In the nose of a folding selfie quadcopter, the camera is tilted by hand from level to 80° down and must stay where it's put. The tilt axis runs across the body, 8.5 mm above the belly and 8 mm behind the tip of the nose, measured at the belly. Two saddles with 3.2 mm slots stand on it, from 6.65 to 7.9 mm each side of the middle, and ribs of the lid close them from above. A 3 x 1 mm O-ring goes inside each saddle, squeezed to 0.85 mm for friction.

The camera head is 8 x 8 x 4.5 mm, with a lens barrel 6 mm across and 4.5 mm long, and its ribbon leaves at the rear. The opening in the nose is 12.6 mm wide, and its upper edge, 12.5 mm above the belly, should stop the tilt at level. The nose leans back as it rises, so its face above that edge is only 7.35 mm ahead of the axis. The opening runs on through the belly, 12.2 mm wide, to a rear edge 2.6 mm behind the axis, which stops the tilt at 80°. Nothing may stick out past the nose when the camera is level, or below the belly at any tilt. We make 100,000 a year, in moulds without slides.

The holder is a barrel lying across the nose, 11.6 mm wide and 6.5 mm in radius, so the opening stays filled as it turns. A 3 mm trunnion at each end, 2.7 mm long, runs in the saddle. The barrel's ends leave 0.85 mm for the O-rings at the parting line, and their 1° draft adds up to 0.04 mm on either side of it.

A snout 8 mm across reaches 7.3 mm from the axis. It protects the lens and gives the finger something to push. Level, it meets the opening's upper edge and ends 0.05 mm behind the nose's face there, all but flush. On its way down its rim comes 0.9 mm past that face, and it stays at least 0.2 mm above the belly. At 80° it meets the opening's rear edge.  The 0.05 mm at level isn't enough: the trunnions can shift 0.1 mm forward in their slots, and the snout then sticks out by 0.05 mm, which the brief forbids. SNOUT_L must come down from 7.3 to 7.1. That keeps the snout 0.15 mm behind the face even when it sits forward, and it still reaches both stops.

The back is cut off 3.8 mm behind the axis. The camera head slides in there, into an 8.1 mm square pocket, and the ribbon comes straight out. A cone at the snout's front keeps the view open. I mould it in ABS, drawn along the line of sight and parted through the trunnions, so pocket, snout and trunnions all release without slides.

The model, in FreeCAD:

```python
"""Camera holder. The origin is on the tilt axis, in the middle of the barrel; x runs along that axis, z forward along the line of sight, and y down when the camera is level."""

import math
import FreeCAD as App
import Part
from FreeCAD import Vector

DRAFT, RIB_DRAFT = 1, 0.5  # walls; ribs and bores
PLAY = 0.1  # in all, between the camera head and its pocket
LEAD_IN = 0.3
BARREL_R, BARREL_W, BARREL_BACK, SNOUT_D, SNOUT_L = 6.5, 11.6, 3.8, 8, 7.3
TRUNNION_D = 3
TRUNNION_L = 2.7
HEAD_W, HEAD_L, OPTIC_D, OPTIC_L, APERTURE = 8, 4.5, 6, 4.5, 3.6  # 8 x 8 camera head


def tan(degrees):
    return math.tan(math.radians(degrees))


def polygon(points):
    """A flat face with the given corners."""
    return Part.Face(Part.makePolygon(points + points[:1]))


def block(x0, x1, y0, y1, z0, z1, draft=RIB_DRAFT):
    """A rib or pocket that narrows from z0 toward z1."""
    wires = []
    for z, inset in ((z0, 0), (z1, abs(z1 - z0) * tan(draft))):
        a, b, c, d = x0 + inset, x1 - inset, y0 + inset, y1 - inset
        wires.append(Part.makePolygon([Vector(a, c, z), Vector(b, c, z), Vector(b, d, z), Vector(a, d, z), Vector(a, c, z)]))
    return Part.makeLoft(wires, True, True)


def post(x, y, z0, z1, d, draft=RIB_DRAFT):
    """A boss or cored hole that is d across at z0 and narrows toward z1."""
    high = abs(z1 - z0)
    return Part.makeCone(d / 2, d / 2 - high * tan(draft), high, Vector(x, y, z0), Vector(0, 0, z1 - z0))


def holder_pocket():
    """Seat of the camera head and its lens barrel, open to the rear; z is the line of sight."""
    seat = HEAD_L - BARREL_BACK
    half = (HEAD_W + PLAY) / 2
    return block(-half, half, -half, half, seat, -BARREL_BACK - 1, -RIB_DRAFT).fuse(post(0, 0, seat - 1, seat + OPTIC_L + 0.3, OPTIC_D + 0.4))


# Barrel with slightly conical ends, turned about the tilt axis
rim = BARREL_W / 2 - 0.15
hub = BARREL_W / 2 + (2.6 - TRUNNION_D / 2) * 0.15 / (BARREL_R - 2.6)
barrel = polygon([
    Vector(-hub, 0, 0),
    Vector(hub, 0, 0),
    Vector(hub, 0, -TRUNNION_D / 2),
    Vector(rim, 0, -BARREL_R),
    Vector(-rim, 0, -BARREL_R),
    Vector(-hub, 0, -TRUNNION_D / 2),
]).revolve(Vector(0, 0, 0), Vector(1, 0, 0), 360)

# Its ends are drafted both ways from the tilt axis, and its back is flat
side = BARREL_W / 2
front = BARREL_R + 1
side_front = side - front * tan(DRAFT)
side_back = side - BARREL_BACK * tan(DRAFT)
envelope = polygon([
    Vector(side_back, -BARREL_R - 1, -BARREL_BACK),
    Vector(side, -BARREL_R - 1, 0),
    Vector(side_front, -BARREL_R - 1, front),
    Vector(-side_front, -BARREL_R - 1, front),
    Vector(-side, -BARREL_R - 1, 0),
    Vector(-side_back, -BARREL_R - 1, -BARREL_BACK),
]).extrude(Vector(0, 2 * BARREL_R + 2, 0))
holder = barrel.common(envelope)

# Trunnions
length = BARREL_W + 2 * TRUNNION_L
trunnions = Part.makeCylinder(TRUNNION_D / 2, length, Vector(-length / 2, 0, 0), Vector(1, 0, 0))
ends = [e for e in trunnions.Edges if isinstance(e.Curve, Part.Circle)]
trunnions = trunnions.makeChamfer(LEAD_IN, ends)

holder = holder.fuse(trunnions).fuse(post(0, 0, 0, SNOUT_L, SNOUT_D)).removeSplitter()
holder = holder.cut(holder_pocket())
holder = holder.cut(post(0, 0, SNOUT_L, HEAD_L - BARREL_BACK + OPTIC_L, APERTURE + 1.6, 20))

result = holder.removeSplitter()
Part.show(result)
```
